Inside a drone's plastic shell, this piece ties a landing leg and an antenna to a carbon tube. Origin: aircraft centre, x outward, z up, in mm.

- Tube: 35 in diameter, through the origin, rising outward by 5 degrees. It slides through this piece after the piece is in the shell, and must be fixed to it afterwards.
- Access then is only from above, through a 26 hole at x = 173.
- Antenna base: four M4 screws at x = 173 ± 14, y = ±15, on the plane z = 37.5.
- Leg: four M4 screws from below, 28 x 30 pattern, centred at x = 166.9, z = -9.2, on a plane rising outward by 18 degrees.
- The antenna's connector, 6 square, hangs to z = 35.5 at x = 173; its lead, 3.8 thick, runs inward at z = 38.5.
- Shell inside: ceiling z = 39, width 44 at x = 194 and more further in; floor 1.5 below the leg's screw plane, and level at z = -15.9 inward of x = 151. Don't touch it.
- Worst landing: 107 N m of twist about the tube.
- 600 a year.

Two screw planes at different angles and an inclined bore make this a milled block. 6061 takes threads and bonds well enough at these loads, and is cheaper than 7075.

The bore is 35.3 mm, so the dry tube slides through and leaves a glue line of 0.15 mm. Glue can't be spread beforehand without being wiped off. It is injected through a 2.5 mm port into a ring groove 3 mm wide, and runs along the tube from there. Over some 42 mm of bond, 107 N m gives 107 / (2π x 0.0175² x 0.042) = 1.3 MPa. Two 3.2 mm rivets at x = 166 and 180 key the joint as well. Port and rivets all lie within the 26 mm access hole.

A channel 12 mm wide and 2.4 mm deep in the top clears the connector by 0.4 mm and leads its cable inward. The rivets' heads lie in it too, and that sets their size. A standard 4 mm dome head may be 8.4 mm wide and 1.7 mm high: two of them would leave 5.6 mm for the 6 mm connector, and the inner one would reach 0.2 mm into the lead. The heads of 3.2 mm rivets, at most 6.7 mm wide and 1.3 mm high, leave 0.65 mm on each side of the connector and 0.2 mm under the lead; the glue carries the twist. The rivets' holes are 3.3 mm. I ask the designers of the tube and of the arm's socket for 3.3 mm holes to match: the socket's tail is bonded inside the tube and takes the outer rivet too. The block is 39 mm wide and stays 1.5 mm under the shell's ceiling.

The part in build123d (millimetres):

```python
"""Hardpoint. Riveted and bonded on a side spar, it takes the leg socket and the antenna base and touches no shell."""

import math
from build123d import *

HUB_Z = 570
DIHEDRAL = 5
ARMS = 6
STUB_TOP = 42
PAD_X, PAD_Y = 28, 30  # screw pattern of the leg sockets and antenna bases
PAD_L = 40
PAD_GAP = 1.5
PAD_FOOT_L = 6
SPAR_SEAT = 35.3
HARDPOINT_X, HARDPOINT_END, HARDPOINT_W, HARDPOINT_BOTTOM, HARDPOINT_CHAMFER = 148, 193.5, 39, -14.4, 1.5  # 1.5 clear of the shell's inside
COAX_WAY_W, COAX_WAY_Z, COAX_WAY_END = 12, 35.1, 187
HARDPOINT_RIVETS_X, HARDPOINT_RIVET_D, GLUE_PORT_D, GLUE_GROOVE_AT, GLUE_GROOVE_W, GLUE_GROOVE_D = (166, 180), 3.2, 2.5, 175, 3, 36.5  # the heads of 4 mm rivets would foul the antenna's connector and lead
M4_DEPTH = 8.3
RIVET_PLAY = 0.1
HARDPOINT_RIVET_HOLE = HARDPOINT_RIVET_D + RIVET_PLAY
SKID_X = 345
SLEEVE_D = 25
SPLAY, LEG_L = 18, 570.5
GNSS_X = 173


def sin(angle):
    return math.sin(math.radians(angle))


def cos(angle):
    return math.cos(math.radians(angle))


def tan(angle):
    return math.tan(math.radians(angle))


HUB = Pos(0, 0, HUB_Z)
ARM_AXES = [Rot(0, 0, 360 / ARMS * k) * Rot(0, -DIHEDRAL, 0) for k in range(ARMS)]
ALONG = Rot(0, 90, 0)  # lays a turned piece along the arm
SIDES = [Rot(0, 0, 0), Rot(0, 0, 180)]
LEGS = [side * Pos(SKID_X, 0, SLEEVE_D / 2) * Rot(0, -SPLAY, 0) for side in SIDES]
LEG_PADS = [HUB.inverse() * leg * Pos(0, 0, LEG_L) for leg in LEGS]
PAD_SCREWS = [(x * PAD_X / 2, y * PAD_Y / 2) for x in (1, -1) for y in (1, -1)]
HARDPOINT_RIVETS, HARDPOINT_RIVET_DEPTH = [Pos(x, 0, COAX_WAY_Z) for x in HARDPOINT_RIVETS_X], 7
HARDPOINT_TOP, LEG_FOOT = STUB_TOP + PAD_GAP - PAD_FOOT_L, LEG_PADS[0] * Pos(0, 0, PAD_FOOT_L)
HARDPOINT_TAPS = [*[Pos(GNSS_X + x, y, HARDPOINT_TOP) for x, y in PAD_SCREWS], *[LEG_FOOT * Pos(x, y) * Rot(180, 0, 0) for x, y in PAD_SCREWS]]
HARDPOINT_MOUTH, GLUE_PORT = ARM_AXES[0] * Pos(HARDPOINT_END, 0, 0) * ALONG, Pos(GNSS_X, 0, COAX_WAY_Z)


def hardpoint_outline():
    """Square to the leg below, level on top, and square to the spar at its mouth."""
    foot, toe = LEG_FOOT.position, (LEG_FOOT * Pos(PAD_L / 2, 0)).position
    mouth = [((HARDPOINT_END - z * sin(DIHEDRAL)) / cos(DIHEDRAL), z) for z in (toe.Z + 8, HARDPOINT_TOP)]
    with BuildSketch(Plane.XZ) as outline:
        Polygon((HARDPOINT_X, HARDPOINT_BOTTOM), (foot.X + (HARDPOINT_BOTTOM - foot.Z) / tan(SPLAY), HARDPOINT_BOTTOM), (toe.X, toe.Z), *mouth, (HARDPOINT_X, HARDPOINT_TOP), align=None)
    return outline.sketch


def coax_way():
    with BuildSketch() as way:
        with Locations((HARDPOINT_X, 0)):
            SlotOverall(2 * (COAX_WAY_END - HARDPOINT_X), COAX_WAY_W)
    return way.sketch


seat = SPAR_SEAT / 2
with BuildPart() as block:
    extrude(hardpoint_outline(), amount=HARDPOINT_W / 2, both=True)
    chamfer(block.faces().filter_by(Axis.Y).edges(), HARDPOINT_CHAMFER)
    with Locations(HARDPOINT_MOUTH):
        CounterSinkHole(seat, seat + 0.5, HARDPOINT_END, 90)
    with Locations(ARM_AXES[0] * Pos(GLUE_GROOVE_AT, 0, 0) * ALONG):
        Cylinder(GLUE_GROOVE_D / 2, GLUE_GROOVE_W, mode=Mode.SUBTRACT)
    extrude(coax_way().moved(Pos(0, 0, COAX_WAY_Z)), amount=HARDPOINT_TOP, mode=Mode.SUBTRACT)
    with Locations(*HARDPOINT_TAPS):
        Hole(2, M4_DEPTH)
    with Locations(*HARDPOINT_RIVETS):
        Hole(HARDPOINT_RIVET_HOLE / 2, HARDPOINT_RIVET_DEPTH)
    with Locations(GLUE_PORT):
        Hole(GLUE_PORT_D / 2, HARDPOINT_RIVET_DEPTH)

result = block.part
```
